A folding drone arm is a round tube that swings between two flat plates. This part sits at the tube's inner end and lets it turn smoothly there.

- Datum: the upright pivot axis where it crosses the tube's axis.
- Tube: 16 mm outside, 14 mm inside. It ends 6.5 mm inboard of the pivot.
- Pivot: a fixed, smooth steel sleeve, 6 mm across, through tube and part.
- Upper plate: 11 mm above the datum; the part slides on it.
- Lower plate: 11 mm below. A disc spring, 12.5 mm across and 0.55 mm high when squeezed, lies on it and pushes the part up with 135 N.
- Thrust pushes the part down with up to 172 N.
- Motor leads leave the tube's end here and must not chafe.
- The part stays on the tube when the arm is taken off, and fitting it needs no waiting time.
- 18,000 a year.

The tube is round and the plates are flat, so the part is a socket with a flat pad above and below. The pads start at 13 mm and, after 1° of draft, still cover the 12.5 mm spring. With the spring pressed flat, 172 N over its 93 mm² gives 1.9 MPa.

It is pushed on, with no glue to cure. Six flat ribs in the socket stand 15.9 mm apart, 0.1 mm tighter than the tube. The wall outside them is only 1.3 to 1.45 mm and has to stretch, so I choose unfilled acetal, which also slides well on the plate.

A lip 1.2 mm thick stops the tube. Its 13 mm bore is smaller than the tube's 14 mm and rounded by 0.5 mm, so leads touch plastic and not a cut metal edge. The 6.1 mm cross bore fits the sleeve closely, and the sleeve then pins the block to the tube. The mould parts on the tube's axis, with slides for the socket and the lip.

The part in CadQuery (millimetres):

```python
"""Root block."""

import math

import cadquery as cq

DRAFT = 1
LEAD_IN = 0.3
SLIP = 0.2
SNUG = 0.1
HUB_GAP = 22
TUBE_D = 16
TUBE_TAIL = 6.5  # behind the pivot
SLEEVE_D = 6
WASHER_GAP = 0.55  # squeezes it to 135 N; 0.1 more or less gives 100 or 155 N
ROOT_D, ROOT_NOSE, ROOT_EDGE, ROOT_PAD_D = 19, 7.5, 1, 13
ROOT_SOCKET = (TUBE_D + SNUG, TUBE_D + 2 * SLIP)  # at its floor and at its mouth
ROOT_RIBS, ROOT_GRIP = 6, 0.1  # flat crush ribs in the socket, and how much tighter they are than the tube
BUSH_T, BUSH_BORE, BUSH_ROUND = 1.2, 13, 0.5  # the lip that stops the tube and keeps leads off its edge


def rims(part, d):
    """The round edges of that diameter."""
    return part.edges("%CIRCLE").filter(lambda e: abs(2 * e.radius() - d) < 0.01)


def funnel(d):
    """The lead-in of a bore of d whose mouth lies at z = 0 and looks up."""
    return cq.Solid.makeCone(d / 2 - LEAD_IN, d / 2 + LEAD_IN, 2 * LEAD_IN, pnt=cq.Vector(0, 0, -2 * LEAD_IN))


# Pushed on the tube's inner end up to its lip. The upper pad bears on the plate, the lower one on the disc spring
depth, (floor, mouth) = ROOT_NOSE + TUBE_TAIL, ROOT_SOCKET
top, bottom = HUB_GAP / 2, WASHER_GAP - HUB_GAP / 2
nose = cq.Plane(origin=(ROOT_NOSE, 0, 0), xDir=(0, 1, 0), normal=(1, 0, 0))
block = (
    cq.Workplane(nose)
    .circle(ROOT_D / 2)
    .extrude(-depth - BUSH_T)
    .faces("<X")
    .edges()
    .chamfer(ROOT_EDGE)
)

slope = math.tan(math.radians(DRAFT))
pads = (
    cq.Workplane("XZ")
    .polyline(
        [
            (0, bottom),
            (ROOT_PAD_D / 2 + bottom * slope, bottom),
            (ROOT_PAD_D / 2, 0),
            (ROOT_PAD_D / 2 - top * slope, top),
            (0, top),
        ]
    )
    .close()
    .revolve(360, (0, 0, 0), (0, 1, 0))
)
block = block.union(pads)

socket = cq.Solid.makeCone(floor / 2, mouth / 2, depth, pnt=cq.Vector(0, 0, -depth))
block = (
    block.cut(cq.Workplane(obj=socket.moved(nose.location)))
    .cut(cq.Workplane(obj=funnel(mouth).moved(nose.location)))
    .cut(cq.Workplane(nose).circle(BUSH_BORE / 2).extrude(-depth - 2 * BUSH_T))
)
block = rims(block, BUSH_BORE).fillet(BUSH_ROUND)

rib_plane = cq.Plane(origin=(-TUBE_TAIL, 0, 0), xDir=(0, 0, 1), normal=(1, 0, 0))
over_corners = (TUBE_D - ROOT_GRIP) / math.cos(math.pi / ROOT_RIBS)
ribs = (
    cq.Workplane(rib_plane)
    .circle(ROOT_D / 2 - ROOT_EDGE)
    .extrude(depth - 1)
    .cut(cq.Workplane(rib_plane).polygon(ROOT_RIBS, over_corners).extrude(depth - 1))
)
block = block.union(ribs)

bore = (SLEEVE_D + SNUG) / 2
sleeve = (
    cq.Workplane("XZ")
    .polyline(
        [
            (0, bottom - LEAD_IN),
            (bore + 2 * LEAD_IN, bottom - LEAD_IN),
            (bore, bottom + LEAD_IN),
            (bore, top - LEAD_IN),
            (bore + 2 * LEAD_IN, top + LEAD_IN),
            (0, top + LEAD_IN),
        ]
    )
    .close()
    .revolve(360, (0, 0, 0), (0, 1, 0))
)
block = block.cut(sleeve)

result = block
```
